Two of these hang side by side from the moving jaw of a carton gripper and press on the row. Positions are from the panel's middle, with plus away from the gripper's centre, and from the jaw plate's line of screws.

- On the line: M6 at −256, −169, +31, +169 and +256 mm; M8 at −31 mm. The M6 screws at −169 and +31 mm have 12 mm washers. The other side is a mirror image.
- 23 mm below it: M5 at ±150 mm. 8 mm below it: M8 at −109 and −53 mm, for a cylinder's foot. The foot's upper half stands on a packer as thick as the panel, which begins 13 mm above the line.
- The jaw plate ends 36 mm below the line.
- The lowest cartons' tops lie 136 mm below the line, and need at least 50 mm of contact.
- The jaw closes with 353 N m, shared by both panels, about a hinge 100 mm above the line.
- The panel stands between rows on the pallet, which may lie 15 mm apart.
- 600 a year.

The panel has to be thin, since it stays between the rows until the gripper lifts. I take 4 mm sheet of 5052-H32. With treads 1.2 mm high it fills 5.2 mm of the 15 mm allowed.

It reaches 190 mm below the screws, which gives 54 mm of contact on the lowest cartons. If all the force met the lower edge, each panel would take 353 / 0.29 / 2 = 609 N. At the jaw plate's edge, 154 mm higher, that bends the 578 mm width to 61 MPa, well within this alloy.

A turret punch makes outline, holes and treads in one programme. The treads are short bars at alternating 45°. They stand proud on the side away from the row, and keep clear of the holes. Every hole has its mirror image, so one panel serves both sides. A row of five 48 mm holes runs across the lower part.

The model, in CadQuery:

```python
"""Tread panel. x runs from the panel's middle, and z upward from the robot's flange face, 210 mm above the line of screws. The row lies toward +y."""

import math
import cadquery as cq

BOTH = (1, -1)
CLEAR = {3: 3.4, 4: 4.5, 5: 5.5, 6: 6.6, 8: 9, 10: 11, 12: 13.5, 16: 17.5, 20: 22}
PLATE_T = 12
JAW_FACE = -180
JAW_BOTTOM = -246
LEDGE_Z = -233
LEVER_X = 280
GUSSET_X = (142, 342)
PANEL_MIDDLE, PANEL_HALF, PANEL_TOP, PANEL_BOTTOM, PANEL_T = 311, 289, -198, -400, 4
PANEL_HOLE, PANEL_PITCH, PANEL_HOLE_Z, TREAD_PITCH, TREAD = 48, 91, -357, 30, (21, 5, 1.2)
CLAMP_CYLINDER_X = 230
CLAMP_CYLINDER_Z = -200
FOOT_HOLES = (56, 36)


def upright(y):
    """The plane of x and z at y; a plate on it grows toward the near side."""
    return cq.Workplane("XZ", origin=(0, y, 0))


def through(points, size):
    """Clearance holes for screws at points."""
    return [(x, z, CLEAR[size]) for x, z in points]


JAW_BACK = JAW_FACE + PLATE_T

JAW_ROW = -210  # the line of screws through panels and jaw plate
PANEL_ROW = [(i * x, JAW_ROW) for x in (256, PANEL_MIDDLE - GUSSET_X[0]) for i in BOTH]
LEDGE_SCREWS = [(i * 150, LEDGE_Z) for i in BOTH]
FOOT_ROW = [(side * (PANEL_MIDDLE - CLAMP_CYLINDER_X) + i * FOOT_HOLES[0] / 2, CLAMP_CYLINDER_Z - FOOT_HOLES[1] / 2)
            for side in BOTH for i in BOTH]  # a foot stands half on a packer, half on a panel
OPENINGS = [  # (u, v, diameter)
    *((k * PANEL_PITCH, PANEL_HOLE_Z, PANEL_HOLE) for k in range(-2, 3)),
    *through(PANEL_ROW, 6),
    *through(LEDGE_SCREWS, 5),
    *through(FOOT_ROW, 8),
    *((i * (PANEL_MIDDLE - LEVER_X), JAW_ROW, 8.4) for i in BOTH),
]
TREADS = [(x, z, 45 if (i + j) % 2 else -45) for i in range(18) for j in range(5) for x, z in [((i - 8.5) * TREAD_PITCH, JAW_BOTTOM - 16 - j * TREAD_PITCH)]
          if all(math.dist((x, z), hole[:2]) > hole[2] / 2 + 16 for hole in OPENINGS)]


def treads(y):
    """The whole pattern, standing on the plane at y."""
    long, wide, high = TREAD
    pattern = upright(y)
    for angle in (45, -45):
        spots = [(x, z) for x, z, turn in TREADS if turn == angle]
        pattern = pattern.pushPoints(spots).slot2D(long + 2 * high, wide + 2 * high, angle)
    return pattern.extrude(high, taper=45)


outline = (
    upright(JAW_BACK + PANEL_T)
    .pushPoints([(0, (PANEL_TOP + PANEL_BOTTOM) / 2)])
    .rect(2 * PANEL_HALF, PANEL_TOP - PANEL_BOTTOM)
)
for u, v, d in OPENINGS:
    outline = outline.pushPoints([(u, v)]).circle(d / 2)
panel = outline.extrude(PANEL_T)

# the pattern is embossed, not rolled
panel = panel.union(treads(JAW_BACK)).cut(treads(JAW_BACK + PANEL_T))

result = panel
```
